- Left wall of a steel cable box under a factory roof; 1,000 a year.
- Datum: outer face of this wall, outer face of the duct wall (y = 0), underside of the box (z = 0).
- Duct wall: 3 mm thick, covers this wall's end. The floor butts on the inner face, flush with z = 0; its own end flange rises to z = 20.
- Removable end panel: 2 mm thick, outer face at y = 546. M5 screws 12 mm in from the datum face, at z = 35, 116, 197, 278 and 359.
- Lid: seat at z = 406, M5 screws 12 mm in, at y = 91 and 455.
- Conduit hub: 114.3 mm nipple, 140 mm shoulder, 144 mm locknut, axis at y = 440, z = 112.
- Carries the hub and its share of a 30 kg box hung at both ends.
- Indoor air. Part of the earth path.

The wall has to seat two removable covers and a heavy conduit fitting, and join the floor and duct wall for good. It is 2 mm DC01, laser-cut, folded, welded in and then painted, with earth faces masked.

Two folds do the seating: a rim along the top and a flange at the end, each reaching 20 mm in from the outer face. After the bend, 16 mm of flat remains. The screw line at 12 mm lies in its middle, so a clinch nut 8.7 mm across has 3.65 mm on both sides.

The end flange runs from z = 21 to 400. That clears the floor's flange by 1 mm and stops below the top rim. The wall is cut back 5 mm beside this fold, so the two bends don't run into each other.

The hub's hole is 116 mm. The nipple has 0.85 mm all round, and the shoulder still covers the edge by 12 mm.

CAD program (CadQuery, mm):

```python
"""Left side.

x = 0 is the middle of the box, so the wall's outer face is x = -216. y = 0 is the duct wall's outer face,
and the box lies toward -y: the brief's y = 440 is -440 here. z is the brief's.
"""

import cadquery as cq

AXIS_Z = 112
THICK = 2  # sheet
CLINCH_M5 = 6.4
BOX_W, BOX_L, BOX_H = 432, 546, 406
RIM = 20
RIM_SCREW = 12  # screw line from the outer face
PANEL_SCREW_Z = 35
PANEL_PITCH_Z = 81
PANEL_SCREW_ZS = [PANEL_SCREW_Z + k * PANEL_PITCH_Z for k in range(5)]
LID_SCREW_Y = 182
DUCT_WALL_T = 3
HUB_Y, HUB_HOLE = -440, 116
SIDES = (-1, 1)

SIDE_LID_SCREWS = [(-BOX_W / 2 + RIM_SCREW, -BOX_L / 2 + sy * LID_SCREW_Y) for sy in SIDES]
RELIEF = 2.5  # depth of the reliefs beside a flange, in thicknesses
PANEL_FLANGE_Y = 1.5 * THICK - BOX_L  # middle of the flanges that the end panel is screwed to
SIDE_FLANGE_ZS = (RIM + 1, BOX_H - 3 * THICK)
BEND_IN, BEND_OUT = THICK, 2 * THICK  # bend radii

x, edge, (first, last) = -BOX_W / 2, -BOX_W / 2 + RIM, SIDE_FLANGE_ZS
face, relief = PANEL_FLANGE_Y - THICK / 2, RELIEF * THICK

# The side, with a rim on top
side = (
    cq.Workplane("XZ", origin=(0, -DUCT_WALL_T, 0))
    .moveTo(x, 0)
    .lineTo(x, BOX_H - BEND_OUT)
    .tangentArcPoint((BEND_OUT, BEND_OUT))
    .lineTo(edge, BOX_H)
    .lineTo(edge, BOX_H - THICK)
    .lineTo(x + BEND_OUT, BOX_H - THICK)
    .tangentArcPoint((-BEND_IN, -BEND_IN))
    .lineTo(x + THICK, 0)
    .close()
    .extrude(-DUCT_WALL_T - face)
)

# Reliefs beside the flange
side = side.cut(
    cq.Workplane("XY", origin=(x + THICK / 2, face, (first + last) / 2))
    .box(2 * THICK, 2 * relief, last - first + 2 * THICK)
)

# Flange for the end panel
flange = (
    cq.Workplane("XY", origin=(0, 0, first))
    .moveTo(x, face + relief)
    .lineTo(x, face + BEND_OUT)
    .tangentArcPoint((BEND_OUT, -BEND_OUT))
    .lineTo(edge, face)
    .lineTo(edge, face + THICK)
    .lineTo(x + BEND_OUT, face + THICK)
    .tangentArcPoint((-BEND_IN, BEND_IN))
    .lineTo(x + THICK, face + relief)
    .close()
    .extrude(last - first)
)
side = side.union(flange)

# Screw holes for the end panel and the lid
panel_holes = (
    cq.Workplane("XZ", origin=(0, PANEL_FLANGE_Y + THICK, 0))
    .pushPoints([(x + RIM_SCREW, z) for z in PANEL_SCREW_ZS])
    .circle(CLINCH_M5 / 2)
    .extrude(2 * THICK)
)
lid_holes = (
    cq.Workplane("XY", origin=(0, 0, BOX_H - 1.5 * THICK))
    .pushPoints(SIDE_LID_SCREWS)
    .circle(CLINCH_M5 / 2)
    .extrude(2 * THICK)
)
hub_hole = (
    cq.Workplane("YZ", origin=(x - THICK / 2, 0, 0))
    .center(HUB_Y, AXIS_Z)
    .circle(HUB_HOLE / 2)
    .extrude(2 * THICK)
)

result = side.cut(panel_holes).cut(lid_holes).cut(hub_hole)
```
